- The lid of a bench laboratory instrument turns through 100 degrees on two of these pins and must stay where it is left. One design serves both sides, so 4,000 are needed a year.
- The pin holds this stack, from outside to inside: friction washer 1 mm (14 x 8.2 mm), fixed bracket 5 mm (bore 8 mm), second washer 1 mm, lid lug 3 mm.
- The lug's hole is 8.2 mm across, with flats 6.65 mm apart. The pin must turn with the lid.
- Inside the lug lie two disc springs, 12.5 x 6.2 mm and 0.85 mm high each when clamped. They give up to 660 N and must go on squeezing the washers as these wear.
- On the right, a counterbalance spring of 16.4 mm inner diameter lies round the pin, from 0.5 to 31.5 mm outside the stack. It presses sideways with about 140 N and must not slide off.
- Surfaces nearby are wiped with 70% ethanol.

The pin has to clamp a stack, turn with the lid and carry a spring, so it is turned in steps from 13 mm bar of 303 stainless, which resists the ethanol.

- **Head:** it keeps the bar's 13 mm, which seats the washer and leaves 1.7 mm round it inside the coil. A groove 32.5 mm out takes a clip, 1 mm beyond the last turn.
- **Journal:** 7.95 mm runs in the 8 mm bracket. With the spring's load at the far end, the neck sees 140 N x 32 mm / 49 mm³ = 91 MPa.
- **Short shoulders:** the journal is 6.4 mm long for 7 mm of washers and bracket, and the flats end 0.6 mm inside the lug. The disc springs therefore press on the stack and not on the pin's shoulders.
- **Flats:** milled 6.4 mm apart, they make pin and nut turn with the lug, so the lid's swing cannot undo the nut.
- **Thread:** M6, ending 21 mm from the head, has room for both disc springs and a locknut.

The part in build123d (millimetres):

```python
"""Hinge pin."""

from build123d import *

ON = (Align.CENTER, Align.CENTER, Align.MIN)
CUT, KEEP = Mode.SUBTRACT, Mode.INTERSECT
HEAVY = 3
BRACKET_T = 5
HINGE_BORE = 8


def double_d(d, flats):
    with BuildSketch() as shape:
        Circle(d / 2)
        Rectangle(d + 2, flats, mode=KEEP)
    return shape.sketch


HINGE_PIN = dict(head=13, head_l=36.5, clip=32.5, groove=10, width=1.25, d=HINGE_BORE - 0.05, journal=BRACKET_T + 1.4, keyed=HEAVY, flats=6.4, thread=6, end=21)  # both shoulders stay 0.6 short, so that the nut squeezes the washers


def ring(outer, bore, height):
    with BuildPart() as part:
        Cylinder(outer / 2, height, align=ON)
        Hole(bore / 2)
    return part.part


p = HINGE_PIN
with BuildPart() as pin:
    with Locations((0, 0, -p["head_l"])):
        Cylinder(p["head"] / 2, p["head_l"], align=ON)
    with Locations((0, 0, -p["clip"] - p["width"])):
        add(ring(p["head"] + 1, p["groove"], p["width"]), mode=CUT)
    Cylinder(p["d"] / 2, p["journal"], align=ON)
    Cylinder(p["thread"] / 2, p["end"], align=ON)
    chamfer(pin.edges().filter_by(GeomType.CIRCLE).group_by(Axis.Z)[-1], 0.7)
    with BuildSketch(Plane.XY.offset(p["journal"])):
        add(double_d(p["d"], p["flats"]))
    extrude(amount=p["keyed"])

result = pin.part
```
